- Job: frame of a small steering servo, 40 x 20 mm, between a cover (seam z = 2) and a lid (seam z = 19). Datum: centre of the floor. 1,500 a year.
- x = -10: bearing 5 x 9 x 2.5, top at z = 16.8, 100 N; wheel 15.76 across above z = 20.5; sensor against z = 13.2, 4.0 pilot, M1.6 screws at x = -3.1, 6.4 apart.
- x = 0.4: bush 3.5 x 1.3 below z = 16.8; wheel 14.76 across, z = 17.15 to 18.15.
- x = 9.4: motor 17 across, face z = 15, 5.0 pilot, M1.6 screws 11 apart, 2 W of heat. Its 4.44 pinion drives that wheel. Above it a 2 mm pin, foot z = 19.45, 50 N, inside a gear hollow 7.3 across, roof z = 21.65.
- Lid and cover: ovals of radius 8.6 about x = ±10, 0.6 seal cords, M2 screws on 35.4 x 15.4.
- Board top z = 5.5; lead grommet 6 wide through the -x wall.

A bearing seat, motor heat and thin walls together point to aluminium, milled from both sides: deck and lip first, then the rooms underneath.

The deck is 1.8 thick over the motor and 3.6 at the output, where it holds both the bearing and the sensor's pilot. Reamed bores with 0.01 play place motor and sensor; the screws clamp them and set their angle.

The short pin has to stand where the motor pinion is. A 6.8 mm tower bridges over it, bored 4.8 from below for the pinion. It is cut back to 7.55 mm from the long pin's axis, which opens a window for the wheel and lets it drop in from above. Only 0.45 mm is left beside the pin there.

The lip is 0.8 thick and would touch the output wheel's tips, so it is relieved to 16.1 across. Four grooves, 0.6 deep, shed heat and leave 0.8 of wall beside the motor. M2 threads, 5.2 deep, come in from both seams.

CAD program (FreeCAD, mm):

```python
"""Middle case."""

import FreeCAD as App
import Part
from FreeCAD import Vector

LENGTH, WIDTH, CORNER_R = 40, 20, 1.5
LOW_SEAM = 2
HIGH_SEAM = 19
SEAM_BREAK = 0.15
LEAD_IN = 0.2
GROOVES, GROOVE_LOW, GROOVE_PITCH, GROOVE_WIDTH, GROOVE_DEPTH = 4, 6.1, 3.25, 1.3, 0.6
SCREW_X = 35.4
SCREW_Y = 15.4
SCREW_D = 2
SCREW_THREAD = 5.2
SCREW_DRILL = 1.6
SCREW_DRILL_DEPTH = 6.5
OUTPUT_X = -10
LONG_PIN_X = OUTPUT_X + 10.4
MOTOR_X = LONG_PIN_X + 9  # the short pin stands over the motor
ROOM_R = 8.6
LIP_PLAY = 0.01
LIP_WALL = 0.8
PILOT_HEIGHT = 2
LIP_R = ROOM_R - LIP_PLAY
WHEEL_RELIEF_D, WHEEL_RELIEF_Z = 16.1, 20.2  # in the pilot lip, round the output wheel
GLAND_WIDE = 0.75
GLAND_DEEP = 0.48
LEDGE = 5.5
LEDGE_R = 7.8
DECK_LOW, DECK_UNDER, DECK_TOP = 13.2, 15, 16.8
CEILING = 26.2
TOWER_D, TOWER_TOP, TOWER_BORE, TOWER_ROOF, TOWER_CLEAR_R = 6.8, 21.6, 4.8, 18.7, 7.55
END_PLAY = 0.05
PIN_D = 2
SHORT_PIN = 7.8
PIN_PLAY = 0.3
PILOT_PLAY = 0.01
PRESS = 0.02  # the bearing's seat is half of this smaller than the bearing
BUSH_D = 3.5
BUSH_LENGTH = 1.3
BUSH_SEAT = BUSH_LENGTH + END_PLAY
SHORT_PIN_FOOT = CEILING + BUSH_SEAT - PIN_PLAY - SHORT_PIN
SMALL_BREAK = 0.1
LOWER_BEARING = (5, 9, 2.5)  # MR95, flush in the deck; static rating 169 N
LOWER_BEARING_Z = DECK_TOP - LOWER_BEARING[2]
LOWER_RELIEF_D = 7.8
RELIEF_DEEP = 0.15
LOWER_SEAT_D = LOWER_BEARING[1] - PRESS / 2
MOTOR_NOSE_D = 5
MOTOR_PILOT_DEPTH = 2
MOTOR_SCREW_SPAN = 11
SMALL_SCREW_D = 1.6
SMALL_SCREW_CLEAR = 1.8
POT_BUSH_D = 4
POT_SCREW_X = 6.9
POT_SCREW_SPAN = 6.4
NOTCH_WIDTH = 6
NOTCH_TOP = 5.5
ANCHOR_END = 3.3


def rim(part, z):
    """The edges of a part that lie at height z."""
    return [e for e in part.Edges if all(abs(v.Z - z) < 1e-4 for v in e.Vertexes)]


def upside_down(shape):
    return shape.rotated(Vector(0, 0, 0), Vector(1, 0, 0), 180)


def rounded_block(length, width, radius, low, high):
    block = Part.makeBox(length, width, high - low, Vector(-length / 2, -width / 2, low))
    return block.makeFillet(radius, [e for e in block.Edges if e.BoundBox.ZLength > 0.1])


def slot(x1, x2, radius, low, high):
    """A slot-shaped block with its ends centred on x1 and x2."""
    a, b = Vector(x1, -radius, low), Vector(x2, -radius, low)
    c, d = Vector(x2, radius, low), Vector(x1, radius, low)
    outline = Part.Wire([
        Part.LineSegment(a, b).toShape(),
        Part.Arc(b, Vector(x2 + radius, 0, low), c).toShape(),
        Part.LineSegment(c, d).toShape(),
        Part.Arc(d, Vector(x1 - radius, 0, low), a).toShape(),
    ])
    return Part.Face(outline).extrude(Vector(0, 0, high - low))


def seat(d, depth, lead_in=SMALL_BREAK):
    """A flat-bottomed hole from z = 0 down, with a chamfered mouth."""
    bore = Part.makeCylinder(d / 2, depth - lead_in, Vector(0, 0, -depth))
    mouth = Part.makeCone(d / 2, d / 2 + lead_in, lead_in, Vector(0, 0, -lead_in))
    return bore.fuse(mouth)


def blind_thread():
    """An M2 hole from z = 0 down, and its tap drill."""
    thread = Part.makeCylinder(SCREW_D / 2, SCREW_THREAD, Vector(0, 0, -SCREW_THREAD))
    drill = Part.makeCylinder(SCREW_DRILL / 2, SCREW_DRILL_DEPTH, Vector(0, 0, -SCREW_DRILL_DEPTH))
    return thread.fuse(drill)


def room(radius, low, high):
    """The oval that rooms, lips and seals follow; one end is centred on the output."""
    return slot(OUTPUT_X, -OUTPUT_X, radius, low, high)


def screw_places():
    return [(x, y) for x in (-SCREW_X / 2, SCREW_X / 2) for y in (-SCREW_Y / 2, SCREW_Y / 2)]


def groove(low):
    high = low + GROOVE_WIDTH
    outside = Part.makeBox(LENGTH + 1, WIDTH + 1, GROOVE_WIDTH, Vector(-(LENGTH + 1) / 2, -(WIDTH + 1) / 2, low))
    floor = rounded_block(LENGTH - 2 * GROOVE_DEPTH, WIDTH - 2 * GROOVE_DEPTH, CORNER_R - GROOVE_DEPTH / 2, low, high)
    return outside.cut(floor)


def tower():
    """The tower over the motor pinion, cut back where the wheel at x = 0.4 comes down past it."""
    height = TOWER_TOP - DECK_TOP
    post = Part.makeCylinder(TOWER_D / 2, height, Vector(MOTOR_X, 0, DECK_TOP))
    wheel = Part.makeCylinder(TOWER_CLEAR_R, height + 2, Vector(LONG_PIN_X, 0, DECK_TOP - 1))
    return post.cut(wheel)


def motor_pocket(low, high):
    return slot(MOTOR_X, -OUTPUT_X, ROOM_R, low, high)


def motor_screw_places():
    return [(MOTOR_X, side * MOTOR_SCREW_SPAN / 2) for side in (-1, 1)]


def pot_screw_places():
    return [(OUTPUT_X + POT_SCREW_X, side * POT_SCREW_SPAN / 2) for side in (-1, 1)]


case = rounded_block(LENGTH, WIDTH, CORNER_R, LOW_SEAM, HIGH_SEAM)
case = case.makeChamfer(SEAM_BREAK, rim(case, HIGH_SEAM))
for k in range(GROOVES):
    case = case.cut(groove(GROOVE_LOW + k * GROOVE_PITCH))

# Pilot lip and gear deck
lip = room(LIP_R, HIGH_SEAM, HIGH_SEAM + PILOT_HEIGHT)
lip = lip.makeChamfer(LEAD_IN, rim(lip, HIGH_SEAM + PILOT_HEIGHT))
case = case.fuse(lip)
case = case.cut(room(LIP_R - LIP_WALL, DECK_TOP, TOWER_TOP))
case = case.cut(Part.makeCylinder(WHEEL_RELIEF_D / 2, PILOT_HEIGHT, Vector(OUTPUT_X, 0, WHEEL_RELIEF_Z)))

# Tower for the short pin, and seats for the long pin's bush and the lower bearing
case = case.fuse(tower()).removeSplitter()
case = case.cut(seat(PIN_D, TOWER_TOP - SHORT_PIN_FOOT).translated(Vector(MOTOR_X, 0, TOWER_TOP)))
case = case.cut(seat(BUSH_D, BUSH_SEAT).translated(Vector(LONG_PIN_X, 0, DECK_TOP)))
case = case.cut(seat(LOWER_SEAT_D, LOWER_BEARING[2], LEAD_IN).translated(Vector(OUTPUT_X, 0, DECK_TOP)))
relief_depth = LOWER_BEARING[2] + RELIEF_DEEP
case = case.cut(Part.makeCylinder(LOWER_RELIEF_D / 2, relief_depth, Vector(OUTPUT_X, 0, DECK_TOP - relief_depth)))

# Seal gland, board room with its ledge, motor pocket, and the pilot bores for motor and potentiometer
for radius, top in ((LIP_R + GLAND_WIDE, LOW_SEAM + GLAND_DEEP), (ROOM_R, LEDGE), (LEDGE_R, DECK_LOW)):
    case = case.cut(room(radius, LOW_SEAM, top))
case = case.cut(motor_pocket(LOW_SEAM, DECK_UNDER))
motor_seat = upside_down(seat(MOTOR_NOSE_D + PILOT_PLAY, MOTOR_PILOT_DEPTH, LEAD_IN))
case = case.cut(motor_seat.translated(Vector(MOTOR_X, 0, DECK_UNDER)))
case = case.cut(Part.makeCylinder(TOWER_BORE / 2, TOWER_ROOF - DECK_UNDER, Vector(MOTOR_X, 0, DECK_UNDER)))
pot_seat = upside_down(seat(POT_BUSH_D + PILOT_PLAY, LOWER_BEARING_Z - DECK_LOW))
case = case.cut(pot_seat.translated(Vector(OUTPUT_X, 0, DECK_LOW)))
for places, d in ((motor_screw_places(), SMALL_SCREW_CLEAR), (pot_screw_places(), SMALL_SCREW_D)):
    for x, y in places:
        case = case.cut(Part.makeCylinder(d / 2, DECK_TOP - DECK_LOW, Vector(x, y, DECK_LOW)))

# Tapped from both seams, for the top case and the cover
for x, y in screw_places():
    case = case.cut(blind_thread().translated(Vector(x, y, HIGH_SEAM)))
    case = case.cut(upside_down(blind_thread()).translated(Vector(x, y, LOW_SEAM)))

# Notch for the strain relief
notch_corner = Vector(-LENGTH / 2 - ANCHOR_END, -NOTCH_WIDTH / 2, LOW_SEAM)
case = case.cut(Part.makeBox(2 * ANCHOR_END, NOTCH_WIDTH, NOTCH_TOP - LOW_SEAM, notch_corner))

result = case.removeSplitter()
Part.show(result)
```
